Last gear of a robot vacuum's side brush, and the shaft that the brush hangs on. Heights are from the floor, on the shaft's axis.

- Driven by a 12-tooth pinion, module 0.6, profile shift +0.35, 17.4 mm away, teeth from 23 to 27.5. The ratio is 46:12.
- Runs in a bronze bush of 6.02 mm bore, from 16.2 to 22.2, whose top also carries it.
- Below, the brush's square socket of 4.1 mm spans 7.6 to 12.9; a 2.2 mm screw enters from underneath, up to 12.5.
- Above, another gear turns on the same axis from 27.5 up. Its fixed 2 mm pin ends at 25.6 and needs support there.
- 0.03 N m at 170 rpm; 0.12 N m when the brush catches.
- Hair and grit below, grease above. 100,000 a year.

A steel shaft pressed into a gear would be two parts and a joint that can slip. At 0.12 N m plastic suffices, so gear and shaft are one acetal moulding, which runs well against bronze.

The gear has 46 teeth, shifted by −0.35 to suit the pinion, and is 3.9 mm wide. When the brush catches, the teeth carry 120 / 13.8 = 8.7 N, about 11 MPa at their roots.

The shaft starts at 5.9 mm under a small hub that rests on the bush, and narrows by 0.6 degrees a side, so play grows from 0.12 to 0.25 mm down the bush. The square below is 4 mm, with a 1.75 mm pilot hole for the screw; torsion there reaches about 10 MPa.

On top, a 2.2 mm hole takes the end of the fixed pin, and a low boss catches the upper gear if it sinks. The shaft is cored over most of the length between the two holes.

The model, in CadQuery:

```python
"""Side brush gear."""

import math
import cadquery as cq

DRAFT = 0.6
SMALL_PILOT = 1.75
PLATE_TOP = 22.2
MODULE = 0.6
WHEEL_Z = 46
SHIFT = 0.35
BACKLASH = 0.1
OUTPUT_W = 3.9
GEAR_BORE = 2.2
BRUSH_GEAR_TOP = 26.8
UPPER_PIN_Z = 25.6


def polar(radius, degrees):
    return radius * math.cos(math.radians(degrees)), radius * math.sin(math.radians(degrees))


def up(z):
    return cq.Workplane("XY", origin=(0, 0, z))


def down(z):
    return cq.Workplane("YX", origin=(0, 0, z))


def gear_outline(plane, teeth, shift=0.0, backlash=BACKLASH):
    """Involute spur teeth, 20 degrees, with a tooth on +x."""
    pitch, pressure = MODULE * teeth / 2, math.radians(20)
    base, tip, root = pitch * math.cos(pressure), pitch + MODULE * (1 + min(shift, 0.25)), pitch - MODULE * (1.25 - shift)
    involute = lambda r: math.tan(math.acos(base / r)) - math.acos(base / r)
    width = MODULE * (math.pi / 2 + 2 * shift * math.tan(pressure)) - backlash / 2
    half = lambda r: math.degrees(width / 2 / pitch + involute(pitch) - involute(max(r, base)))
    radii = (root, (root + tip) / 2, tip)
    profile = plane.moveTo(*polar(root, -half(root)))
    for k in range(teeth):
        middle = 360 * k / teeth
        rising, falling = ([polar(r, middle + way * half(r)) for r in radii] for way in (-1, 1))
        if k:
            profile = profile.lineTo(*rising[0])
        profile = (
            profile.threePointArc(rising[1], rising[2])
            .lineTo(*falling[2])
            .threePointArc(falling[1], falling[0])
        )
    return profile.close()


gear = gear_outline(up(BRUSH_GEAR_TOP - OUTPUT_W), WHEEL_Z, -SHIFT).extrude(OUTPUT_W)
gear = gear.union(up(PLATE_TOP + 0.15).circle(8.4 / 2).extrude(BRUSH_GEAR_TOP - OUTPUT_W - PLATE_TOP - 0.15))
gear = gear.union(down(PLATE_TOP + 0.15).circle(5.9 / 2).extrude(PLATE_TOP + 0.15 - 13, taper=DRAFT))
gear = gear.union(down(13).rect(4, 4).extrude(13 - 7.6, taper=DRAFT))
gear = gear.union(up(BRUSH_GEAR_TOP).circle(5.8 / 2).extrude(0.3))  # carries the upper gear
gear = gear.cut(up(7.6).circle(SMALL_PILOT / 2).extrude(16 - 7.6, taper=DRAFT))
gear = gear.cut(
    down(BRUSH_GEAR_TOP + 0.3).circle(GEAR_BORE / 2).extrude(BRUSH_GEAR_TOP + 0.3 - (UPPER_PIN_Z - 0.1))
)  # carries the upper gear's pin
gear = gear.cut(down(UPPER_PIN_Z - 0.1).circle(1.4 / 2).extrude(UPPER_PIN_Z - 0.1 - 17.5, taper=DRAFT))

result = gear
```
